- Protects the left edge of a plastic skid, on which a 57 kg robot slides up the corners of steps.
- The skid is 6 mm thick and 150 mm long, slopes at 45°, and lies under a 25 mm square aluminium tube. Its edge is flush with the tube's outer face.
- Datum: the skid's low end, and the tube's underside.
- Threads for M4 screws are in the tube's outer face, 32, 80 and 122 mm up the slope and 9 mm above the underside.
- The skid's own screws are sunk below its surface, in 11 mm recesses centred 12.5 mm in from its edge. Grit and step corners should be kept out of them.
- A track belt runs 9 mm outside the tube's face: keep within 5 mm of that face.
- Worst load: 560 N on this edge, rubbing.
- One a year.

A step's corner would chew the edge of a plastic sheet, so the edge gets steel. Mild steel angle, 25 x 20 x 2, needs only sawing and three drilled holes.

The 25 mm leg lies on the tube's outer face and stands out by just 2 mm. It covers the skid's 6 mm edge and reaches 17 mm up the tube, past the M4 screws. Their 4.5 mm holes are 17 mm from the angle's outer corner: 2 of steel, 6 of skid and 9 of tube.

The 20 mm foot turns in under the skid and covers 18 mm of it. That just closes the recesses, which end 18 mm in from the edge. The skid backs the foot along its whole length, so the 560 N presses steel on plastic and hardly loads the screws.

The angle is 150 mm long, like the skid, and its low end is cut upright.

The model, in FreeCAD:

```python
"""Left skid edge.

The origin is the angle's outer corner at the skid's low end, 8 mm below the tube's underside.
-X runs up the slope, Y square to it toward the tube, and Z inward from the angle's outer face.
"""

from math import radians, tan

import FreeCAD as App
import Part
from FreeCAD import Vector

CLEAR = {3: 3.4, 4: 4.5, 5: 5.5, 6: 6.6, 8: 9.0}
SLOPE = 45
SKID_T = 6
SKID_LENGTH = 150
EDGE_LEG, EDGE_FOOT, EDGE_T, EDGE_SCREWS, EDGE_SCREW_H = 25, 20, 2, (32, 80, 122), 9

way = -1


def plate(width, height):
    """A plate along the skid, its low end cut back at the slope."""
    corners = [
        Vector(0, 0, 0),
        Vector(way * width * tan(radians(SLOPE)), width, 0),
        Vector(way * SKID_LENGTH, width, 0),
        Vector(way * SKID_LENGTH, 0, 0),
    ]
    face = Part.Face(Part.makePolygon(corners + corners[:1]))
    return face.extrude(Vector(0, 0, height))


angle = plate(EDGE_LEG, EDGE_T).fuse(plate(EDGE_T, EDGE_FOOT)).removeSplitter()
holes = [
    Part.makeCylinder(CLEAR[4] / 2, EDGE_T + 2, Vector(way * t, EDGE_T + SKID_T + EDGE_SCREW_H, -1))
    for t in EDGE_SCREWS
]

result = angle.cut(holes)
Part.show(result)
```
